Grips the gathered neck of a film pouch against a second finger on the opposite jaw; one pattern should serve both. Datum: gripper axis, level with the jaws' ends; z toward the pouch.
- Jaw seat: channel 8 H7 wide, plated, R2 corners, 16 mm down from z 0. Floor at x 12.65, mouth at x 9.8. Holes with M4 threads at z −4 and −12, through a 4 mm web; screws come from outside.
- The jaw swings 90° about x 15, z −20.2. Nothing may reach more than 50 mm from there.
- The neck packs to about 2 mm and must be met about 1° before the jaws are shut. Loose film should be drawn in.
- A stop screw and nut fill the middle to 5.8 mm from the axis, up to z 1.8.
- Grip: 94 N at z 18.
- 1,600 a year.

To draw film in, the fingers must cross. Each has two hooks, 2.1 and 1.9 mm wide, with a 2.7 mm slit between them for the other finger's middle hook. A half turn makes one finger the partner of the other, with 0.4 mm between neighbouring hooks.

Beside the hooks stands a convex anvil that follows the opposite outer hook at 1 mm. At 1° from shut this gap is about 1.9 mm, which suits the packed neck.

Hooks and anvil clamp thin film with 94 N and pass each other at 0.4 mm, so sharp edges would cut it. I round all that touch it to R0.3 before the finger is hardened and plated. The 0.5 mm land at a hook's tip holds both its radii, which take 0.45 mm. The rounding ends at the slit's floor, x 4.1; the gaps for the film end before it, under the hook at the opposite anvil's nose, x 2.8, and over the anvil at the opposite hook's tip, x 3.5.

I mill it from 42CrMo4, harden the tips to 50 HRC against wear and nickel-plate it. The tang is 7.92 mm wide, which leaves room for plating and milling scatter. It rests on the channel's floor; the grip's tilt pulls the lower screw with about 130 N. M3 screws pass through the jaw's M4 threads into the finger.

At the jaw's end the section is at least 7.9 × 5.35 mm: 94 × 18 / 37.8 = 45 MPa. The inner face at x 7.3 clears the nut by 1.5 mm, and the tip reaches 46 mm from the pivot.

CAD program (build123d, mm):

```python
"""Finger. Origin: on the gripper's axis, level with the jaw's top. Two alike interlace."""

from math import hypot, radians, tan
from build123d import *

MOUTH, THREAD_MOUTH = 0.2, 0.1  # chamfers of reamed and tapped holes
PIVOT_X = 15
JAW_W = 12
JAW_IN = -5.2
WEB_IN = -2.35
CHANNEL_W = 8
CHANNEL_R = 2
SEAT_HOLES = (4, 12)
FINGER_OUT, FINGER_IN = PIVOT_X + WEB_IN, 7.3
FINGER_SHOULDER = PIVOT_X + JAW_IN - 0.2
FINGER_H, FINGER_KNEE = 22, 11.7  # the back slopes at 45 degrees from the knee
FINGER_FOOT = -15.5
FINGER_CROWN = FINGER_OUT - (FINGER_H - FINGER_KNEE)
TANG_W = CHANNEL_W - 0.08  # room for milling scatter and for the nickel
TANG_ROOT_R = 0.5
HOOK_TIP, HOOK_LAND, HOOK_ROOT, HOOK_R = -3.5, 0.5, 8, 35
HOOK_PITCH, HOOK_PLAY, SLIT_FLOOR = 2.3, 0.2, 4.1
ANVIL_NOSE, ANVIL_Z, ANVIL_R, ANVIL_GAP = -2.8, 10, 3, 1
HOOK_Y = HOOK_PITCH - HOOK_PLAY
FILM_R = 0.3  # on the edges that touch the film
ANVIL_Y = HOOK_Y - FILM_R - 0.1  # the anvil laps the hook beside it, so that their rounded edges leave no groove
TIP_Y, RIB_Y = 2 * HOOK_PITCH, 5.8  # half width of the tip; face of the rib on the anvil's side
RIB_CENTRE, RIB_R, RIB_BEVEL = (16, -30.4), 39, 30
FINGER_M = 3


def on_face(normal, points):
    """Places of holes that enter a face with this outward normal."""
    return [Location(Plane(point, z_dir=normal)) for point in points]


DOWN = (Align.CENTER, Align.CENTER, Align.MAX)


def lead_in(d, lead):
    Cone(d / 2 - lead, d / 2 + lead, 2 * lead, align=DOWN, mode=Mode.SUBTRACT)


def chamfered(d, depth, lead=MOUTH):
    """A flat-bottomed or through hole with a lead-in at its mouth."""
    Cylinder(d / 2, depth, align=DOWN, mode=Mode.SUBTRACT)
    lead_in(d, lead)


def corners(sketch, *points):
    return [v for v in sketch.vertices() if any(hypot(v.X - x, v.Y - y) < 1e-3 for x, y in points)]


def hook_outline():
    with BuildSketch(Plane.XZ) as outline:
        with BuildLine():
            back = Polyline((FINGER_IN, HOOK_ROOT), (FINGER_IN, FINGER_FOOT), (FINGER_OUT, FINGER_FOOT), (FINGER_OUT, FINGER_KNEE),
                            (FINGER_CROWN, FINGER_H), (HOOK_TIP, FINGER_H), (HOOK_TIP, FINGER_H - HOOK_LAND))
            RadiusArc(back @ 1, back @ 0, HOOK_R)
        make_face()
    return outline.sketch


def anvil_outline():
    """Its crest follows the other finger's hook at an even gap."""
    centre = hook_outline().edges().filter_by(GeomType.CIRCLE)[0].arc_center
    with BuildSketch(Plane.XZ) as outline:
        Polygon((FINGER_IN, FINGER_FOOT), (FINGER_OUT, FINGER_FOOT), (FINGER_OUT, FINGER_KNEE), (FINGER_CROWN, FINGER_H),
                (ANVIL_NOSE, FINGER_H), (ANVIL_NOSE, ANVIL_Z), (FINGER_IN, ANVIL_Z), align=None)
        fillet(corners(outline, (FINGER_IN, ANVIL_Z)), ANVIL_R)
        with Locations((-centre.X, centre.Z)):
            Circle(HOOK_R - ANVIL_GAP, mode=Mode.INTERSECT)
    return outline.sketch


def rounded(outline, y, width):
    """A hook or anvil in front of the slit's floor, from y toward -y, with all its free edges rounded."""
    with BuildPart() as piece:
        extrude(Pos(Y=y) * outline, width, dir=(0, -1, 0))
        with Locations((SLIT_FLOOR, 0, 0)):
            Box(FINGER_H, 2 * JAW_W, 4 * FINGER_H, align=(Align.MIN, Align.CENTER, Align.CENTER), mode=Mode.SUBTRACT)
        fillet([edge for edge in piece.edges() if (edge @ 0.5).X < SLIT_FLOOR - 1e-3], FILM_R)
    return piece.part


with BuildPart() as finger:
    # The shank ends at the slit's floor
    extrude(Pos(Y=ANVIL_Y) * hook_outline(), ANVIL_Y + TIP_Y, dir=(0, -1, 0))
    extrude(Pos(Y=ANVIL_Y) * anvil_outline(), RIB_Y - ANVIL_Y, dir=(0, 1, 0))
    with Locations((SLIT_FLOOR, 0, 0)):
        Box(FINGER_H, 2 * JAW_W, 2 * FINGER_H, align=(Align.MAX, Align.CENTER, Align.MIN), mode=Mode.SUBTRACT)
    # The rib runs out behind the anvil in a curved bevel
    hub = Vector(RIB_CENTRE[0], 0, RIB_CENTRE[1])
    with BuildSketch(Plane(hub)):
        Polygon((RIB_R, RIB_Y), (RIB_R + (RIB_Y - TIP_Y) / tan(radians(RIB_BEVEL)), TIP_Y), (2 * RIB_R, TIP_Y), (2 * RIB_R, RIB_Y), align=None)
    revolve(axis=Axis(hub, (0, 1, 0)), mode=Mode.SUBTRACT)
    # The slit between the hooks takes the other finger's middle hook
    add(rounded(hook_outline(), -HOOK_PITCH - HOOK_PLAY, HOOK_Y))
    add(rounded(hook_outline(), HOOK_Y, HOOK_Y - HOOK_PLAY))
    add(rounded(anvil_outline(), TIP_Y, TIP_Y - ANVIL_Y))
    # Tang for the jaw's 8 H7 channel
    with BuildPart(mode=Mode.SUBTRACT) as rebate:
        with BuildSketch(Plane.YZ.offset(FINGER_SHOULDER)):
            Rectangle(2 * JAW_W, 2 * FINGER_H)
            with Locations((0, FINGER_FOOT)):
                RectangleRounded(TANG_W, 2 * FINGER_H, CHANNEL_R, align=(Align.CENTER, Align.MIN), mode=Mode.SUBTRACT)
        extrude(amount=FINGER_OUT - FINGER_SHOULDER)
        fillet(rebate.edges().group_by(Axis.X)[0], TANG_ROOT_R)
    with Locations(on_face((1, 0, 0), [(FINGER_OUT, 0, -below) for below in SEAT_HOLES])):
        chamfered(FINGER_M, FINGER_OUT - FINGER_IN, THREAD_MOUTH)

result = finger.part
```
